This is the clamping nut for a threaded M12 sensor. Two of them grip a bracket between them, so we need 400,000 a year.

It runs on an M12 × 1 thread on a nickel-plated brass body and is turned with a 17 mm spanner. The bracket's hole can be as large as 12.7 mm, and the nut has to bear on what is left round it. Tightening goes to 15 N·m, which is about 6.2 kN of clamping force. The sensor has only 37 mm of thread for both nuts, a 10 mm bracket and 15 mm of adjustment, so each nut may take up to 6 mm. Fitters start it by hand, often in coolant and oil.

Two nuts, a 10 mm bracket and 15 mm of adjustment must share 37 mm. At 4 mm thick, the nuts leave 19 mm of adjustment. The countersinks open to 12.4 mm and cut into the thread's crests for about 0.75 mm at each face, which leaves 2.5 mm of full thread. That shares 6.2 kN over roughly 65 mm², or some 95 MPa in shear, which brass carries.

C360 hexagon bar, 17 mm across flats, comes at the finished width. The nut is drilled, chamfered, tapped and parted off in one cycle, then nickel plated against coolant.

One face keeps its full hexagon and goes against the bracket: about 124 mm² outside a 12.7 mm hole, so 50 MPa. The other has its corners chamfered at 45°. Both thread mouths are countersunk by 0.2 mm, so the nut starts easily either way round.

The model, in build123d:

```python
"""Nut."""

from math import radians, tan
from build123d import *

THREAD_D = 12
NUT_AF, NUT_T, NUT_CHAMFER_ANGLE, NUT_SINK = 17, 4, 45, 0.2

bore, face, outside = THREAD_D / 2, NUT_AF / 2, NUT_AF / 2 + NUT_T / 2
with BuildPart() as nut:
    with BuildSketch():
        RegularPolygon(face, 6, major_radius=False)
    extrude(amount=NUT_T)
    # Countersunk thread; the corners are chamfered on one face only
    with BuildSketch(Plane.XZ):
        Polygon((bore + NUT_SINK, 0), (outside, 0), (outside, NUT_T - (outside - face) * tan(radians(NUT_CHAMFER_ANGLE))), (face, NUT_T),
                (bore + NUT_SINK, NUT_T), (bore, NUT_T - NUT_SINK), (bore, NUT_SINK), align=None)
    revolve(axis=Axis.Z, mode=Mode.INTERSECT)

result = nut.part
```
